Design a propeller for a toy quadcopter that children fly indoors. Seen from above it turns anticlockwise and lifts, mounted under its motor.

Measure down from the motor's front face. The shaft is 0.8 mm in diameter and ends at 4.8; the motor's housing comes down to 0.8. The floor is at 18.1. Sideways, the surrounding cage is 20.7 mm from the shaft's axis at rest and 19.0 in a knock, and the next rotor's axis is 41.6 away.

It must give 8.5 g of thrust in hover, near 31,000 rpm, and 13 g at 38,000. The motor has 0.4 mN m continuously and 0.9 at peak. Blades will hit fingers and furniture, and a parent must be able to pull a damaged one off by hand. We need 400,000 a year.

The knock limit of 19.0 mm sets the size: 18 mm radius leaves 1.0. Within that, three blades of 20 mm pitch should give the thrust; the torque is to be tested.

Injection-moulded polypropylene is light and yields when it hits a finger. The chord grows to 6.9 mm at radius 12 and falls to 1.4 at a rounded tip. The blades are up to 0.85 mm thick, so that the plastic fills them.

The hub is 3.2 mm across with a bullet nose. Its bore is 0.75 for the 0.8 shaft, so it grips by 0.05 with no screw or glue, and thrust holds it on. Whether fingers can pull it off when new is to be tested. The bore is 3.5 mm deep and blind. Pushed on until the shaft meets its end, the propeller always sits at the same height, 0.5 mm below the housing. A small cone at the mouth leads the shaft in.

CAD program (CadQuery, mm):

```python
"""Propeller CCW. Its z = 0 lies 3.6 below the motor's front face, and z points up; POD_Z, MOTOR_Z and PROP_Z are heights above the floor."""

from math import atan2, cos, hypot, pi, radians, sin, tan
import cadquery as cq

POD_Z = 17.3
POD_FLOOR_T = 0.8
SHAFT_L = 4.8
PROP_R, BLADES, PROP_PITCH, CONING, CAMBER = 18, 3, 20, 1.5, 0.04
PROP_Z, SPINNER_D, SPINNER_TOP, SPINNER_NOSE, PROP_BORE = 14.5, 3.2, 2.3, 2.4, 0.75  # the bore grips the motor's shaft, 0.05 tight
BLADE_ROWS = [(1, 2), (3, 3.2), (6, 5), (9, 6.3), (12, 6.9), (14.5, 6.6), (16.3, 5.3), (17.4, 3.4), (PROP_R, 1.4)]  # radius, chord
BLADE_T = 0.85  # thick enough to fill
AIRFOIL = [(1, 0), (0.9, 0.6), (0.65, 0.92), (0.3, 1), (-0.15, 1), (-0.6, 0.88), (-1, 0.5)]  # place on the chord, share of the thickness
ROOT_EASE = 5  # flattens the blade toward the spinner
MOTOR_Z = POD_Z + POD_FLOOR_T


def blade_plane(r):
    """The plane of a blade's section at radius r: x along the chord, y toward the suction side. It lifts when it turns anticlockwise."""
    angle = atan2(PROP_PITCH, 2 * pi * hypot(r, ROOT_EASE))
    return cq.Plane(origin=(r, 0, r * tan(radians(CONING))), xDir=(0, cos(angle), sin(angle)), normal=(1, 0, 0))


def make_propeller_ccw():
    sections = []
    for r, chord in BLADE_ROWS:
        thick = min(BLADE_T, chord / 2.5)
        sides = [[(u * chord / 2, side * share * thick / 2 + CAMBER * chord * (1 - u * u)) for u, share in AIRFOIL] for side in (1, -1)]
        knots = list(range(len(AIRFOIL)))
        section = (
            cq.Workplane(blade_plane(r))
            .spline(sides[0], parameters=knots)
            .lineTo(*sides[1][-1])
            .spline(sides[1][::-1], parameters=knots)
            .wire()
        )
        sections.append(section.val())
    blade = cq.Workplane(obj=cq.Solid.makeLoft(sections))

    r, waist = SPINNER_D / 2, -SPINNER_NOSE + 1.3
    part = (
        cq.Workplane("XZ")
        .moveTo(0, -SPINNER_NOSE)
        .lineTo(0, SPINNER_TOP)
        .lineTo(r - 0.2, SPINNER_TOP)
        .lineTo(r, SPINNER_TOP - 1)
        .lineTo(r, waist)
        .tangentArcPoint((0.7, -SPINNER_NOSE), relative=False)
        .close()
        .revolve(360, (0, 0), (0, 1))
        .rotate((0, 0, 0), (0, 0, 1), 60)
    )
    for i in range(BLADES):
        part = part.union(blade.rotate((0, 0, 0), (0, 0, 1), i * 360 / BLADES))

    # the bore ends where the shaft does
    bore_depth = PROP_Z + SPINNER_TOP - MOTOR_Z + SHAFT_L
    return part.faces(">Z").workplane(origin=(0, 0, 0)).cskHole(PROP_BORE, PROP_BORE + 2 * 0.3, 90, depth=bore_depth)


result = make_propeller_ccw()
```
